Behind the plastic front of a disk carrier, a conducting wall must close the bay against radio noise yet let cooling air through.

Datum: middle of the plastic frame's back face, y toward the server.
- The frame's body is 22.6 mm high, and the part may wrap it above and below within 24.4 mm.
- Rail flanges, 1.2 mm thick, lie on the frame's back; the wall clamps onto them and is earthed through them. The rails' side walls have their inner faces at x = ±50.8, with 1 mm bends inside, and reach up to z = 7.8.
- Ahead of y = -13.8 the frame itself is 24.4 mm high. Right of x = 42.5, the lever's ears and their stops also take up that height, ahead of a line from x = 42.5, y = -5 to x = 45.2, y = -2.7, and ahead of y = -2.6 from there on.
- Four screws of 2.2 mm at (-27.4, ±7.3) and (31.2, ±5).
- Four ducts, 10.6 x 15.4 mm at the front, from x = -22.6 at 13 pitch; at the frame's back each has widened to at least 11.4 x 19.4 mm about the same middle. Free area at least 500 mm²; no air hole wider than 6 mm.
- A spring strip lies on top. Four of its tips dip below the top face at y = -12 to -10.6: three, 7.4 mm wide, centred at x = -32, -16 and 16, and one from x = 28.3 to 36.
- 1,000,000 a year.

Sheet steel conducts, shields and stamps fast, so this is a channel of 0.8 mm galvanised steel from a progressive die.

The wall stands at y = 1.2 to 2.0, directly on the rail flanges, so the four frame screws clamp the earth path too. The two flanges run forward over the frame with 0.1 mm of clearance and end flush with the 24.4 mm limit.

Each duct gets two columns of three square holes, 5 mm wide with 0.6 mm corners. The 24 holes give about 590 mm², and the bars between columns are 1.2 mm, wider than the sheet is thick.

Four slots, 2.2 mm wide, take the dipping spring tips. Three are 8 mm long and leave 0.3 mm on each side of their tips. At that length the right-hand one would end at x = 36, just where its tip does, and the tip could catch on the edge: this slot is 8.3 mm long and runs on to x = 36.3. The upper flange's front edge is stepped, and reaches forward to y = -13.4 only where slots need metal ahead of them; the lower flange has the same outline. Beside the slot that starts at x = 12, a step at x = 11.7 would leave a web only 0.3 mm wide, which may tear in the die. The outline's step there is at x = 10.3; that leaves 1.7 mm, as beside the slot that ends at x = -12.

The model, in CadQuery:

```python
"""Shield."""

import cadquery as cq

HALF = 12.2
VENT_X = -22.6
VENTS = 4
VENT_PITCH = 13
VENT_W = 10.6
LEFT_SCREWS, RIGHT_SCREWS = ([(x, -z), (x, z)] for x, z in ((-27.4, 7.3), (31.2, 5)))  # clear of the air ducts
FRAME_SCREWS = LEFT_SCREWS + RIGHT_SCREWS
FRAME_HOLE = 2.4
RAIL_T = 1.2
RAIL_H = 20
SHIELD_T, SHIELD_X, GRILLE, GRILLE_ROWS = 0.8, 49.3, 5, (-6.2, 0, 6.2)
SHIELD = [(-SHIELD_X, 3), (-SHIELD_X, -9.8), (-38.7, -9.8), (-38.7, -13.4), (-10.3, -13.4), (-10.3, -9.8), (10.3, -9.8),
          (10.3, -13.4), (38.8, -13.4), (38.8, -7.7), (45, -2.4), (50.8, -2.4), (50.8, 3)]
FINGER_X = -52
FINGER_PITCH = 8
TUCKED = (2, 4, 8, 10)
LAST_SLOT_EXTRA = 0.3  # the last tip runs right up to the strip's end


def front(y):
    """Sketched in x and z; extrudes toward the aisle."""
    return cq.Workplane("XZ", origin=(0, y, 0))


def bar(half, top, r):
    """Long block from the flanges' front edge back to y = top, with its two rear edges rounded."""
    return (
        cq.Workplane("XY", origin=(0, -13.4, 0))
        .box(110, top + 13.4, 2 * half, centered=(True, False, True))
        .edges("|X and >Y")
        .fillet(r)
    )


outline = (
    cq.Workplane("XY", origin=(0, 0, -HALF))
    .polyline(SHIELD)
    .close()
    .extrude(2 * HALF)
    .edges("|Z and <Y")
    .fillet(0.8)
    .edges("|Z")
    .edges(cq.selectors.BoxSelector((-60, -10, -20), (60, -2, 20)))
    .fillet(0.5)
)

shield = (
    bar(HALF, RAIL_T + SHIELD_T, 2 * SHIELD_T)
    .cut(bar(HALF - SHIELD_T, RAIL_T, SHIELD_T))
    .intersect(outline)
)

# clears the right rail
shield = shield.cut(
    front(3)
    .moveTo(SHIELD_X, -HALF - 2)
    .rect(55 - SHIELD_X, RAIL_H + 2.4, centered=False)
    .extrude(10)
    .edges("|Y")
    .fillet(0.5)
)

# slots for the tucked fingers
for k in TUCKED:
    length = FINGER_PITCH + (LAST_SLOT_EXTRA if k == TUCKED[-1] else 0)
    shield = shield.cut(
        cq.Workplane("XY", origin=(FINGER_X + k * FINGER_PITCH + length / 2, -11.2, HALF))
        .rect(length, 2.2)
        .extrude(-SHIELD_T)
        .edges("|Z")
        .fillet(0.4)
    )

# two columns of vents behind each duct
shield = shield.cut(
    front(RAIL_T)
    .pushPoints([
        (VENT_X + VENT_W / 2 + k * VENT_PITCH + dx, z)
        for k in range(VENTS)
        for z in GRILLE_ROWS
        for dx in (-(GRILLE + 1.2) / 2, (GRILLE + 1.2) / 2)
    ])
    .rect(GRILLE, GRILLE)
    .extrude(-SHIELD_T)
    .edges("|Y")
    .fillet(0.6)
)

shield = shield.cut(
    front(RAIL_T).pushPoints(FRAME_SCREWS).circle(FRAME_HOLE / 2).extrude(-SHIELD_T)
)

result = shield
```
